A gearmotor has to hang inside a robot's chassis wall, in line with the wheel axle outside. You design the piece between wall and gearbox; we need 40 a year, four per robot.

Measure depth inward from the wall's outer face, and angles from straight up. The wall is 2.5 mm thick. The axle housing's spigot, 49.95 mm across, comes through it to depth 12. Its four M6 screws, on a 68 mm circle at 45°, reach 11 mm past the wall's inner face. Two M4 screws on the same circle, at 90° and 270°, must hold the motor before the housing is fitted.

The gearbox face is at depth 64, with a 32 mm pilot 3 mm high and four M5 threads on a 40 mm circle at 0°. A jaw coupling, 30 mm across, fills depths 7 to 57; its jaws meet between 25.5 and 38.5, and the fitter must see them engage. The chassis floor is 44.5 mm below the axis. Holding torque is 18 N m; the motor weighs 1.2 kg.

Axle and gearbox line up only if both pilots are true to each other, so the bell is turned from 6061 bar with both pilot bores cut in one chucking. It sits inside the chassis and stays bare.

One 50 mm bore takes the housing's spigot and runs on to a 5 mm floor, bored 32 mm for the gearbox's pilot. That bore just fits the gearbox screws: their 8.5 mm heads on the 40 mm circle clear both the coupling and the wall by 0.75 mm. At 18 N m each of these screws carries 18 / (4 x 0.02) = 225 N.

The flange is 82 mm across, 3.5 mm above the chassis floor. It is 10 mm thick, to give the M6 screws 10 mm of thread, and has two M4 threads for hanging the motor first.

The body is 56 mm across, with a 3 mm wall. A 20 mm hole at depth 32 shows the jaws meeting.

The model, in CadQuery:

```python
"""Motor bell.

z = 0 is the wall's outer face and z points outward, so depths are negative; x points up.
"""

import math
import cadquery as cq


def polar(radius, angle):
    return radius * math.cos(math.radians(angle)), radius * math.sin(math.radians(angle))


def circle(d, count, start=45):
    """Spots on a bolt circle."""
    return [polar(d / 2, start + 360 * k / count) for k in range(count)]


CLEAR = {3: 3.4, 4: 4.5, 5: 5.5, 6: 6.6, 8: 9}  # ISO 273 medium
EDGE = 0.5  # lead-in chamfers
WALL = 2.5
HOUSING_D = 56
FLANGE_D = 82
FLANGE_SCREWS = circle(68, 4)
SPIGOT_D = 50
STUB_ROOT = -7
COUPLING_HUB = 18.5
COUPLING_GAP = 13
GEAR_Z = -64
GEAR_PILOT = 32
GEAR_SCREWS = circle(40, 4, 0)
BELL_FLOOR, BELL_FLANGE_T = 5, 10
BELL_SCREWS = circle(68, 2, 90)
BELL_SIGHT_D, BELL_SIGHT_Z = 20, STUB_ROOT - COUPLING_HUB - COUPLING_GAP / 2

flange = (
    cq.Workplane("XY", origin=(0, 0, -WALL))
    .circle(FLANGE_D / 2)
    .extrude(-BELL_FLANGE_T)
    .edges("%CIRCLE")
    .chamfer(EDGE)
)

# From the wall to the gearbox.
housing = (
    cq.Workplane("XY", origin=(0, 0, GEAR_Z))
    .circle(HOUSING_D / 2)
    .extrude(-WALL - GEAR_Z)
    .faces("<Z")
    .edges()
    .chamfer(EDGE)
)

inside = (
    cq.Workplane("XY", origin=(0, 0, -WALL))
    .circle(SPIGOT_D / 2)
    .extrude(GEAR_Z + BELL_FLOOR + WALL)
)
pilot = cq.Workplane("XY", origin=(0, 0, GEAR_Z)).circle(GEAR_PILOT / 2).extrude(BELL_FLOOR)

bell = flange.union(housing).cut(inside).cut(pilot)
bell = bell.faces(">Z").edges(cq.selectors.RadiusNthSelector(0)).chamfer(EDGE)
bell = bell.faces("<Z").edges(cq.selectors.RadiusNthSelector(0)).chamfer(0.3)

flange_holes = (
    cq.Workplane("XY", origin=(0, 0, -WALL))
    .pushPoints(FLANGE_SCREWS)
    .circle(6 / 2)
    .extrude(-BELL_FLANGE_T)
)
bell_holes = (
    cq.Workplane("XY", origin=(0, 0, -WALL))
    .pushPoints(BELL_SCREWS)
    .circle(4 / 2)
    .extrude(-BELL_FLANGE_T)
)
sight = (
    cq.Workplane("YZ", origin=(0, 0, BELL_SIGHT_Z))
    .circle(BELL_SIGHT_D / 2)
    .extrude(HOUSING_D / 2)
)
gear_holes = (
    cq.Workplane("XY", origin=(0, 0, GEAR_Z))
    .pushPoints(GEAR_SCREWS)
    .circle(CLEAR[5] / 2)
    .extrude(BELL_FLOOR)
)

result = bell.cut(flange_holes).cut(bell_holes).cut(sight).cut(gear_holes)
```
